A cross shaft in a robot's wrist drives a train of gears that lies well out from its bearing, because a second train runs in between. This pinion starts the outer train.

Datum: the outer face of the bearing's inner ring, z outward.
- Driven gear: 40 teeth, module 2.5, 20°, axis 87.5 mm away, teeth from z = 24 to 39.
- Between z = 4 and 19 a gear 105 mm across turns about that same axis.
- Shaft: 35.02 mm, ending at z = 39, with a key 6 wide from z = 6 to 34, standing 2.5 mm proud.
- Bearing's inner ring: 50 mm outside. The pinion also clamps it against its shoulder.
- Torque: 43 Nm peak, reversing, in oil.
- 400 a year.

The centre distance gives 2 × 87.5 / 2.5 − 40 = 30 teeth, 80 mm over the tips. The gear of the inner train leaves a radius of only 35 mm beside it, so the teeth can't reach back to the bearing.

The piece therefore has a hub 44 mm across from z = 0 to 24, and 15 mm of teeth beyond. The hub clears the inner train by 13 mm and presses only on the bearing's inner ring, so no loose spacer is needed.

43 Nm at the 37.5 mm pitch radius is 1.15 kN, about 85 MPa at the tooth root. The teeth are case-hardened 16MnCr5 against wear. The piece is turned, hobbed, broached, hardened and ground in the bore; the flanks are ground outside.

Under the teeth, the 34.98 mm bore presses on with 0.04 mm of grip. The broach cuts the keyway right through, which leaves only 1.5 mm of hub over it, and 1.3 mm at its corners. That is the thin spot; the key presses on its sides with about 45 MPa.

The thin spot is too weak for the grip: 0.04 mm would give 43 MPa in the hub's bore, which pulls with 43 × 17.5 = 750 N on each mm of length, or about 580 MPa at the keyway's corners before bending and notch effect, and the hardened hub could crack as it is pressed on. So the bore is opened to 35.1 mm from z = 0 to 24, 0.08 mm wider than the shaft, and only the 15 mm under the teeth grip. There the grip gives 87 MPa, but 13.7 mm of metal lies between the keyway's corners and the tooth roots, and is pulled with 87 × 17.5 / 13.7 = 110 MPa. Those 15 mm still hold over 200 Nm by friction.

The model, in FreeCAD:

```python
"""Side pinion."""

import math
import FreeCAD as App
import Part
from FreeCAD import Vector

LEAD_IN = 0.5
TIGHT = 0.04  # goes on a shaft that is pressed in
HUB_RELIEF = 0.12  # goes on the bore under the hub, which is too thin over the keyway to grip the shaft
SNUG = 0.02  # grip of a bearing ring that turns
MODULE, BACKLASH = 2.5, 0.06  # the backlash comes off each gear of a pair
SIDE_PINION_TEETH = 30
SIDE_WIDTH = 15
SIDE_HUB = 4
SIDE_STEP = SIDE_WIDTH + SIDE_HUB + 1  # from the inner train (A6) to the outer one (A5)
MITRE_SHOULDER = 44
KEY_WIDTH = 6
MITRE_BEARING_BORE = 35


def polar(radius, degrees):
    return radius * math.cos(math.radians(degrees)), radius * math.sin(math.radians(degrees))


def turned(profile, across):
    """Revolves a profile (radius, height) about Z, starting from the direction across."""
    points = [across * radius + Vector(0, 0, height) for radius, height in profile]
    return Part.Face(Part.makePolygon(points + points[:1])).revolve(Vector(0, 0, 0), Vector(0, 0, 1), 360)


def tip_size(teeth):
    return MODULE * (teeth + 2)


def half_gap(radius, module, teeth, backlash):
    """Half the angle between two 20 degree involute teeth, at a radius."""
    pitch, pressure = module * teeth / 2, math.radians(20)
    here = math.acos(min(pitch * math.cos(pressure) / radius, 1))
    return math.degrees(math.pi / 2 / teeth + backlash / 2 / pitch - math.tan(pressure) + pressure + math.tan(here) - here)


def tooth_gap(module, teeth, backlash=BACKLASH):
    """One flank of a gap that lies about +x: root, middle, and a point past the tip."""
    pitch = module * teeth / 2
    return [polar(radius, half_gap(radius, module, teeth, backlash)) for radius in (pitch - 1.25 * module, pitch, pitch + 1.2 * module)]


def gap_outline(points, z):
    left, right = ([Vector(u, side * v, z) for u, v in points] for side in (1, -1))
    return Part.Face(Part.Wire([
        Part.Arc(*left).toShape(),
        Part.makeLine(left[2], right[2]),
        Part.Arc(*right[::-1]).toShape(),
        Part.makeLine(right[0], left[0]),
    ]))


JOURNAL = MITRE_BEARING_BORE + SNUG

bore = JOURNAL - TIGHT
hub = SIDE_HUB + SIDE_STEP
top = hub + SIDE_WIDTH

# Blank, with a lead-in on every square outside corner; its seam lies in a tooth gap
hub_radius = MITRE_SHOULDER / 2
tip_radius = tip_size(SIDE_PINION_TEETH) / 2
piece = turned([
    (0, 0),
    (hub_radius - LEAD_IN, 0),
    (hub_radius, LEAD_IN),
    (hub_radius, hub),
    (tip_radius - LEAD_IN, hub),
    (tip_radius, hub + LEAD_IN),
    (tip_radius, top - LEAD_IN),
    (tip_radius - LEAD_IN, top),
    (0, top),
], Vector(0, 1, 0))

# Bore, relieved under the hub; its seam lies in the keyway
fit_radius = bore / 2
relief_radius = (bore + HUB_RELIEF) / 2
piece = piece.cut(turned([
    (0, 0),
    (relief_radius + LEAD_IN, 0),
    (relief_radius, LEAD_IN),
    (relief_radius, hub),
    (fit_radius, hub),
    (fit_radius, top - LEAD_IN),
    (fit_radius + LEAD_IN, top),
    (0, top),
], Vector(1, 0, 0)))

# Keyway
reach = bore / 2 + 3
piece = piece.cut(Part.makeBox(reach, KEY_WIDTH, top, Vector(0, -KEY_WIDTH / 2, 0)))

# Teeth, the first one on +x
gap = gap_outline(tooth_gap(MODULE, SIDE_PINION_TEETH), hub).extrude(Vector(0, 0, SIDE_WIDTH))
piece = piece.cut([
    gap.rotated(Vector(0, 0, 0), Vector(0, 0, 1), (k + 0.5) * 360 / SIDE_PINION_TEETH)
    for k in range(SIDE_PINION_TEETH)
])

result = piece
Part.show(result)
```
